A leaning tube carries the high-pressure water swivel above the robot's carriage. I need the plate that ends this tube; the same part should serve at the bottom and at the top.

Seen from above, with the plate's centre as origin, the tube leans away at 27 degrees from the x axis. It is 42 mm in diameter and rises 383 mm over a run of 338. Its ends are cut level and welded to the plates.

Below, the plate bolts to a 108 mm square pad; above, to a swivel with a 108 mm square base. Both are tapped M8 at (13, 40), (-40, 13), (-13, -40) and (40, -13). At the foot the screws go in from above, beside the tube. Allow 300 N of swivel and hose weight at the top. Spray everywhere. Two per machine, 50 a year.

The load is modest: 300 N at 338 mm is 101 N m at the foot. The four screws form two rows 59 mm apart across the tube's direction, so each screw in the pulled row takes about 0.85 kN. An 8 mm plate of S235 hardly bends under that, and it is thick enough to weld to a 5 mm tube wall without much warping.

I make it 108 mm square to match the pad and the swivel, with 20 mm corner radii, and laser-cut everything in one go. The screw holes are 9 mm.

Each screw lies 45 degrees off the tube's direction, 30 mm to the side of its axis. The tube's radius is 21 and the screw head's 6.5, so a key gets in from above past the leaning tube, with about 2 mm to spare. A 16 mm hole in the centre opens into the tube. Pad and swivel share one hole pattern, so one part fits both ends, the same way up.

CAD program (FreeCAD, mm):

```python
"""Hose arm plate."""

import FreeCAD as App
import Part
from FreeCAD import Vector

CLEAR = {4: 4.5, 5: 5.5, 6: 6.6, 8: 9, 10: 11, 12: 13.5, 16: 17.5, 20: 20.5}
ARM_PLATE_T = 8
ARM_SCREWS = [(13, 40), (-40, 13), (-13, -40), (40, -13)]


def holes(d, t, *points):
    return [Part.makeCylinder(d / 2, t + 2, Vector(x, y, -1)) for x, y in points]


def flat(w, length, t, *drilled, r=0):
    """A plate on z = 0, w along x; drilled: pairs of a diameter and its points."""
    part = Part.makeBox(w, length, t, Vector(-w / 2, -length / 2, 0))
    if r:
        corners = [e for e in part.Edges if abs(e.CenterOfMass.z - t / 2) < 1e-6]
        part = part.makeFillet(r, corners)
    for d, points in drilled:
        part = part.cut(holes(d, t, *points))
    return part


result = flat(108, 108, ARM_PLATE_T, (CLEAR[8], ARM_SCREWS), (16, [(0, 0)]), r=20)
Part.show(result)
```
